This part closes the rear of a water-cooled spindle motor, and brings in both water and power. Distances run back from its joint with the body.

- Outside: must pass through an 80 mm clamp.
- Body: four M4 threads on a 68 mm circle at 45° and every 90°; a 3 mm pin on that circle at 180°, standing out 4 mm; two water ports on a 64 mm circle at ±22.5°, each with an O-ring in an 8 mm recess.
- Bearing seat: a 51.8 mm boss, 4 mm high, centres this part. Screw heads behind it reach 9.1 mm.
- Socket: 30 mm square flange on a 1 mm gasket, four M3 screws 22 mm apart, 20 mm insert; contacts reach 9 mm inside the flange. Slack leads lie coiled in front of them.
- Hose fittings: M8 x 1 studs, 12 mm long, with flat seals.
- Water at 3 bar; earth contact with the body, which is anodised, through 8 mm serrated washers under the M4 heads.

Water, wiring and earth all meet here. I turn the cap from 6061-T6 bar, drill it from both sides and anodise it. The threads stay bare, so that the socket's screws earth its shell. A bare joint face would carry no earth, as the body is anodised too: serrated washers under the M4 heads bite through the cap's anodising, and the screws go in dry.

It is 79.9 mm across and 28 mm long, with a 22 mm deep cavity and a 6 mm end wall. That leaves about 11 mm between the screw heads and the socket's contacts for the coiled leads. A 52 mm recess sits on the boss.

The water stays in the wall: 4.5 mm passages widen to M8 x 1 threads, with 3 mm of metal between thread and cavity. Four equal screws alone would let the cap go on turned, with its ports blocked. A 3.4 mm hole for the pin allows one position only. The M4 heads sit in recesses 8 mm deep, below the rear face.

The model, in CadQuery:

```python
"""Rear cap."""

from math import cos, radians, sin
import cadquery as cq

BODY_D = 80
CAP_L = 28
END_D = BODY_D - 0.1  # the cap stays clear of the clamp
EDGE, SEAM = 0.5, 0.3  # chamfers and small set-backs
SCREW_ANGLES = (45, 135, 225, 315)
M3_CLEAR = 3.4
M4_CLEAR = 4.5
M4_WASHER = 8.5
PORT_CIRCLE, PORT_ANGLES = 64, (-22.5, 22.5)
PORT_D = 4.5
KEY_DEPTH = 6
KEY_ANGLE = 180
SEAT_BOSS = 4
PILOT_D = 52
CAVITY_D, CAVITY_L, CAP_CIRCLE, CAP_SINK, SOCKET_HOLE = 50, 22, 68, 8, 21
SOCKET_SCREWS = 22
STUD_D = 8
STUD_L = 12


def ring_of(circle, angles):
    return [(circle / 2 * cos(radians(a)), circle / 2 * sin(radians(a))) for a in angles]


CAP_OUT = [(END_D - 2 * SEAM, 0), (END_D, SEAM), (END_D, CAP_L - 1), (END_D - 2, CAP_L)]
CAP_PILOT = [(PILOT_D + 2 * SEAM, 0), (PILOT_D, SEAM), (PILOT_D, SEAT_BOSS + SEAM)]
CAP_IN = CAP_PILOT + [
    (CAVITY_D, SEAT_BOSS + SEAM),
    (CAVITY_D, CAVITY_L),
    (SOCKET_HOLE + 1, CAVITY_L),
    (SOCKET_HOLE, CAVITY_L + EDGE),
    (SOCKET_HOLE, CAP_L),
]
PORT_TAP = STUD_L + 4

cap = (
    cq.Workplane("XZ")
    .polyline([(d / 2, z) for d, z in CAP_OUT + CAP_IN[::-1]])
    .close()
    .revolve(360, (0, 0, 0), (0, 1, 0))
)

cap = (
    cap.faces(">Z")
    .workplane(origin=(0, 0, 0))
    .pushPoints(ring_of(CAP_CIRCLE, SCREW_ANGLES))
    .cboreHole(M4_CLEAR, M4_WASHER, CAP_SINK)
    .pushPoints(ring_of(PORT_CIRCLE, PORT_ANGLES))
    .cboreHole(PORT_D, STUD_D, PORT_TAP)
    .rarray(SOCKET_SCREWS, SOCKET_SCREWS, 2, 2)
    .hole(3)
)

cap = (
    cap.faces("<Z")
    .workplane(origin=(0, 0, 0))
    .pushPoints(ring_of(CAP_CIRCLE, [KEY_ANGLE]))
    .hole(M3_CLEAR, KEY_DEPTH)
)

result = cap
```
